In the steered nose leg of an unmanned aeroplane, this part turns in two dry bushes of 30.05 mm bore, holds the top of the leg and houses its spring. From the lower bush's flange face, upward, the bushes fill 0 to 16 and 63 to 79 mm, a steering arm of 30.03 mm bore sits between them with a 4 mm cross pin at 23 mm, the leg's 15.98 mm end reaches up to 29 mm, a 24 mm plunger head and a spring of 23 mm outside diameter stand between 32 and 87 mm, and an M26 x 1.5 screw plug, 16 mm long, closes the top at 103 mm. The spring pushes with up to 1,320 N, a 430 N landing load, 77 mm behind the axis with the spring compressed, bends the leg, and 200 are needed a year.

Everything here lies on one axis, so the barrel is turned from 7075-T6 bar. The outside is 29.97 mm, which runs in the bushes with 0.08 mm of clearance. A 36 mm flange, 3 mm thick, bears up against the lower bush and takes the landing load.

From below, a 16.03 mm socket receives the leg, and a 4 mm hole through both takes the arm's pin. From above, a 24.5 mm bore clears plunger and spring.

The wall is thinnest at the M26 thread, just under 2 mm. There 1,320 N over 175 mm² is under 8 MPa. Bending is 430 × 77 = 33 N·m, which gives about 14 MPa at the socket. The thread is cut 19 mm deep, so the 16 mm plug seats fully.

The part in OpenSCAD (millimetres):

```openscad
// Barrel. z is the height above the ground; the lower bush's flange face lies at z = 275.

$fn = 96;

PIN_D = 4;
SPRING_FITTED = 52;
BARREL_D = 29.97;
BARREL_BORE = 24.5;
BARREL_H = [272, 378];
BARREL_FLANGE = [36, 3];
PLUG_THREAD = 26;
PLUG_LENGTH = 16;
PLUNGER_HEAD = [24, 3];
ARM_PIN_H = 298;

COLLAR_BORE = 16.03;
SPRING_H = BARREL_H[1] - PLUG_LENGTH - SPRING_FITTED;
BARREL_FLOOR_H = SPRING_H - PLUNGER_HEAD[1] - 0.5;
BARREL_TAPPED = PLUG_LENGTH + 3;

module arm_pin_hole(z, d) {
    translate([0, 0, z])
        rotate([90, 0, 0])
            cylinder(d = d, h = 40, center = true);
}

module barrel() {
    foot = BARREL_H[0];
    top = BARREL_H[1];
    flange_d = BARREL_FLANGE[0];
    flange_t = BARREL_FLANGE[1];
    r = BARREL_D / 2;
    socket = COLLAR_BORE / 2;

    difference() {
        rotate_extrude()
            polygon([
                [socket + 0.3, foot],
                [flange_d / 2, foot],
                [flange_d / 2, foot + flange_t],
                [r, foot + flange_t],
                [r, top - 0.6],
                [r - 0.6, top],
                [PLUG_THREAD / 2, top],
                [PLUG_THREAD / 2, top - BARREL_TAPPED],
                [BARREL_BORE / 2, top - BARREL_TAPPED],
                [BARREL_BORE / 2, BARREL_FLOOR_H],
                [socket, BARREL_FLOOR_H - (BARREL_BORE / 2 - socket) * tan(31)],
                [socket, foot + 0.3]
            ]);
        arm_pin_hole(ARM_PIN_H, PIN_D);
    }
}

barrel();
```
